If a push trolley on an I-beam is tipped, something must catch under the beam's flange beside each wheel; in normal running it touches nothing. The part is fixed to the inner face of an upright steel plate, in line with the wheel's axle. Measured down from the axle and inboard from the plate, the wheel's flange has a radius of 46 mm and lies 3 to 10.5 mm inboard, the beam's flange fills the height from 32.5 to 57.5 mm, and its edge can stand anywhere from 13 to 19 mm inboard. Loads are occasional knocks, indoors. With four per trolley, 16,000 are needed a year.

At 16,000 a year a flat part blanked in one stroke is the cheap answer, so the lug is an L in 5 mm S235, which welds easily.

The arm starts 61.5 mm below the axle, 4 mm under the thickest flange, and is 19 mm deep. It reaches 26 mm inboard, so it stays at least 7 mm under the beam even when the edge has moved 19 mm away.

Above the arm, a foot only 12 mm wide runs up the plate. It passes outside the beam's edge with 1 mm to spare and stops at 48 mm, 2 mm short of the wheel. The foot lengthens the straight edge for the weld from 14 to 27.5 mm, which helps against a knock at the arm's tip. All corners have a 2.5 mm radius, which suits the die. Blanking rolls the edge over round one face but leaves it sharp round the other, with a burr, so the blanks are tumbled before welding to let the coating cover it.

The model, in CadQuery:

```python
"""Lug, drawn upside down: x runs inboard from the plate's inner face, y down from the axle."""

import cadquery as cq

LUG_T, LUG_REACH, LUG_FOOT_W = 5, 26, 12
LUG_LOW, LUG_NOTCH, LUG_HIGH = 48, 61.5, 80.5
LUG_R = 2.5
LUG_CORNERS = [(0, LUG_LOW), (LUG_FOOT_W, LUG_LOW), (LUG_FOOT_W, LUG_NOTCH), (LUG_REACH, LUG_NOTCH), (LUG_REACH, LUG_HIGH), (0, LUG_HIGH)]

lug = (
    cq.Workplane("XY")
    .polyline(LUG_CORNERS)
    .close()
    .extrude(LUG_T / 2, both=True)
    .edges("|Z")
    .fillet(LUG_R)
)

result = lug
```
